- Closes one vertical corner of a machine pedestal, between an end panel and a side panel.
- Datum: x = 0 in the pedestal's middle, y = 0 on its outer end face, z = 0 on the floor. This corner is at x = −160, y = 0.
- Frame behind: faces at x −158.5 and y 1.5, with M5 nuts in the side face at y 78, z 137 and 707.
- End panel: its edge is at x −118. Side panels: their edges are at y 152.
- Above, a cover rises and sinks. Its lower edge rests at z 735 along the side and at z 750 across the end; it must never touch.
- The skirt ends 100 mm above the floor.
- Knocks from carts and shoes; wiped clean. 120 a year, since the opposite corner takes the same part.

A single bend gives the corner without a seam, and a bent edge takes knocks better than two sheets that meet there. The sheet is 1.52 mm, so it lies flush with the panels on the same frame.

The legs stop 0.6 mm short of their neighbours, at x = −118.6 and y = 151.4. Both screws go through the long side leg, so the end face stays plain there. The bend holds the short leg in place.

The moving cover's edge steps up by 15 mm from side to end, so the upper edge follows it: z = 733.5 on the side and 748.5 across the end. That keeps a gap of 1.5 mm. The taller part stops 3 mm from the outer corner, clear of the bend.

The blank is laser-cut, bent and powder-coated; the screws' seats stay bare for earth.

The model, in build123d:

```python
"""Left corner cover."""

from build123d import *

SKIN = 1.52
SEAM = 0.6  # gap between two panels
CLEAR = {3: 3.4, 4: 4.5, 5: 5.5, 6: 6.6, 8: 9, 10: 11, 12: 13.5, 16: 17.5, 20: 22}  # ISO 273 clearance holes
HALF = 160
SKIRT_Z = 100
SIDE_TOP = 735
END_TOP = 750
PARTING = 1.5  # gap between the fixed covers and those that lift
CORNER_X, CORNER_Y = 118, 152
LOW_Z, TOP_Z = 137, 707
CORNER_SCREWS = [(78, LOW_Z), (78, TOP_Z)]  # (y, z)
UP = (0, 0, 1)
RIGHT = (1, 0, 0)
LEFT = (-1, 0, 0)
UNDER = (Align.CENTER, Align.CENTER, Align.MAX)


def row(way, points):
    """Places whose z points that way."""
    return [Plane(origin=p, z_dir=way).location for p in points]


def beside(x, points):
    return row(RIGHT if x > 0 else LEFT, [(x, y, z) for y, z in points])


def holes(places, d, depth):
    with Locations(*places):
        Cylinder(d / 2, depth, align=UNDER, mode=Mode.SUBTRACT)


def block(xs, ys, zs, mode=Mode.ADD):
    with Locations((min(xs), min(ys), min(zs))):
        Box(*(abs(b - a) for a, b in (xs, ys, zs)), align=Align.MIN, mode=mode)


def folded(plane, points, t):
    """The section of bent sheet that lies to the left of a path; the inside radius is one thickness."""
    path = [Vector(*p) for p in points]
    normals = [Vector(-(b - a).Y, (b - a).X).normalized() * t for a, b in zip(path, path[1:])]
    mitres = [(m + n) / (1 + m.dot(n) / t**2) for m, n in zip(normals, normals[1:])]
    other = [p + by for p, by in zip(path, [normals[0], *mitres, normals[-1]])]
    with BuildSketch(plane) as s:
        with BuildLine():
            Polyline(*path, *other[::-1], close=True)
        make_face()
        for p, q, m, n in zip(path[1:], other[1:], normals, normals[1:]):
            for corner, radius in zip((p, q) if m.cross(n).Z > 0 else (q, p), (2 * t, t)):
                fillet(s.vertices().sort_by_distance(corner)[0], radius)
    return s.sketch


side = -1

path = [(side * (CORNER_X + SEAM), 0), (side * HALF, 0), (side * HALF, CORNER_Y - SEAM)][::side]
with BuildPart() as p:
    extrude(folded(Plane.XY.offset(SKIRT_Z), path, SKIN), SIDE_TOP - PARTING - SKIRT_Z, dir=UP)
    block((side * (CORNER_X + SEAM), side * (HALF - 2 * SKIN)), (0, SKIN), (SKIRT_Z, END_TOP - PARTING))
    holes(beside(side * HALF, CORNER_SCREWS), CLEAR[5], SKIN)

result = p.part
```
